In a pallet cart, a planetary gearbox is bolted to one side of an upright rib. The rib has slots, so that the gearbox can shift 3 mm either way to tension a chain. This part receives the screws on the rib's far side.

- Screws: four M8 x 30 on a 130 circle, put in from the gearbox's side, through its 14 flange and the 7.9 rib.
- The output shaft, 37 across at its collar, passes through the middle.
- The shaft's pinion, 36.8 in pitch radius, drives two chains that pull opposite ways along the slots. With the load off centre, one takes up to two thirds of the torque. The nearer chain runs 10.8 from the rib's far face.
- The floor is 67 below the shaft's axis.
- Torque to be held: 360 N m at peak.
- No spanner fits behind the rib. 400 a year.

Since no spanner reaches the back, the four threads go in one plate. It cannot spin, and it moves along with the gearbox when the chain is tensioned.

Thickness is the main choice. The screws have 8.1 mm left after flange and rib, and the chain is 10.8 away. A 7.94 plate uses the whole screw end and keeps nearly 3 from the chain. That is only one diameter of thread, so I take S355 rather than mild steel. The plate is laser-cut, tapped and zinc plated.

At 65 mm radius, 360 N m is 1.4 kN a screw. The chains add to that: 360 N m at 36.8 is 9.8 kN of pull, and with two thirds of it one way and one third the other, 3.3 is left on the gearbox, or 0.8 a screw. Even added straight, that makes 2.2. An M8 drawn to about 16 kN holds 2.4 by friction at 0.15, so the gearbox stays put, but with little to spare: the screws must be drawn to their full torque. The plate is 110 square, which leaves 9 from each thread's centre to the edge and 12 above the floor. An 80 mm hole leaves the shaft free.

The part in build123d (millimetres):

```python
"""Nut plate. Takes the lift gearbox's screws behind the rib"""

import math
from build123d import *

T8 = 7.94
LIFT_FACE = -200
PINION_X = -225
PINION_L = 41
LIFT_BOX = dict(size=115, length=167, flange=14, pilot=90, pcd=130, hole=9, shaft=32, collar=LIFT_FACE - PINION_X, seat=PINION_L)
NUT_PLATE = (110, 80)
CUT, BOTH = Mode.SUBTRACT, (-1, 1)


def grid(centre, across, high=0):
    """Two or four points about a centre."""
    return [(centre[0] + i * across / 2, centre[1] + k * high / 2) for i in (BOTH if across else (0,)) for k in (BOTH if high else (0,))]


def bolt_circle(centre, d):
    return grid(centre, d / math.sqrt(2), d / math.sqrt(2))


def holes(d, points):
    with Locations(*points):
        Circle(d / 2, mode=CUT)


GEARBOX_SCREWS = bolt_circle((0, 0), LIFT_BOX["pcd"])

with BuildPart() as p:
    with BuildSketch():
        RectangleRounded(NUT_PLATE[0], NUT_PLATE[0], 6)
        holes(NUT_PLATE[1], [(0, 0)])
        holes(8, GEARBOX_SCREWS)
    extrude(amount=T8)

result = p.part
```
